Two copper terminals carry 25 kHz current to an induction coil on a robot's head. Each needs an insulating cover against fingers, spray and scale; two of the same part meet at the plane between the terminals. Ten a year.

From that plane and the mounting pad, centred on the coil tube's axis:
- Terminal: 56 mm wide, from 0.75 to 30.75 mm out, 36 mm high; its screw heads reach 42 mm.
- Coil tube: 8 mm, rising 7 mm out.
- Hose: 18 mm, leaving straight outward 12 mm above the pad. Its tail's hexagon reaches 37 mm out. The tail is already fitted when the cover goes on, the hose not yet.
- Insulating strip on the plane: 57 mm wide, 42 mm high, with corners rounded to 4 mm. The two covers must keep it in.
- Pad threads: M4, at ±22 mm, 48 mm out.
- A post stands 32 mm to one side and overhangs at 45 mm, with a 7 mm fillet in the corner between.

The cover is a thin box with openings on four sides, wanted ten times a year, so it is printed in PA12 powder: no mould, no supports, and a good insulator.

It slides on from outside, over terminal, screws and hose tail. The walls are 2 mm. Inside it is 58 mm wide and 42.5 mm high, which clears the screw heads by 0.5 mm and also encloses the strip. Outside it measures 62 × 44.5 mm, with top corners rounded to 6 mm, so it passes the post, its overhang and the fillet between them.

A slot in the roof, open at the joint, lets the hood slide past the coil tube. Between the two tubes the pair's slots leave 9 × 6 mm open, where spray and scale would get in. So once both hoods are screwed down, that opening is filled flush with the roof with neutral-cure silicone, a non-sag paste that insulates and doesn't attack the copper. It cures for a day before the coil is switched on, and is cut out before a hood comes off. A 19 mm hole in the back wall passes the hose. That wall begins 40 mm out, beyond the hexagon.

A 2 mm foot carries two 4.5 mm holes. Each hood stops 0.1 mm short of the middle plane, so that the pair doesn't bind before the screws line up.

CAD program (CadQuery, mm):

```python
"""Terminal hood. It slides over a terminal and its screws, from +y; the two hoods shut the insulating strip in."""

import cadquery as cq

CLEARANCE = {3: 3.4, 4: 4.5, 5: 5.5, 6: 6.6, 8: 9, 10: 11, 12: 13.5, 16: 17.5, 20: 22}


def row(pitch, count, y=0.0):
    return [((k - (count - 1) / 2) * pitch, y) for k in range(count)]


HOSE_D = 18
TERMINAL = (56, 30, 36)
TERMINAL_GAP = 1.5
WATER_Z = 12
COIL_TUBE = 8
STEM_Y = 7
HOOD_WALL = 2
HOOD_SEAM = 0.1
HOOD_TOP = 44.5
HOOD_REACH = (42, 54)
HOOD_SCREWS = row(44, 2, 48)


def arch(half, height, depth, radius):
    """A block from the seam towards +y, with its two upper corners rounded."""
    return (
        cq.Workplane("XY", origin=(0, HOOD_SEAM, 0))
        .box(2 * half, depth, height, centered=(True, False, False))
        .edges("|Y and >Z")
        .fillet(radius)
    )


half, (back, foot) = TERMINAL[0] / 2 + 1 + HOOD_WALL, HOOD_REACH
roof = HOOD_TOP - HOOD_WALL

flange = cq.Workplane("XY", origin=(0, back - HOOD_WALL, 0)).box(
    2 * half, foot - back + HOOD_WALL, HOOD_WALL, centered=(True, False, False)
)
cavity = arch(half - HOOD_WALL, roof, back - HOOD_WALL - HOOD_SEAM, 4)
# between the tubes it is filled with silicone once both hoods are on
tube_slot = (
    cq.Workplane("XY", origin=(0, 0, roof))
    .box(COIL_TUBE + 1, 2 * STEM_Y + COIL_TUBE + 1, HOOD_WALL, centered=(True, True, False))
    .edges("|Z")
    .fillet(COIL_TUBE / 2)
)
hose_hole = (
    cq.Workplane("XZ", origin=(0, TERMINAL_GAP / 2 + TERMINAL[1], WATER_Z))
    .circle((HOSE_D + 1) / 2)
    .extrude(-back)
)
screw_holes = cq.Workplane("XY").pushPoints(HOOD_SCREWS).circle(CLEARANCE[4] / 2).extrude(HOOD_WALL)

hood = (
    arch(half, HOOD_TOP, back - HOOD_SEAM, 6)
    .union(flange)
    .cut(cavity)
    .cut(tube_slot)
    .cut(hose_hole)
    .cut(screw_holes)
)

result = hood
```
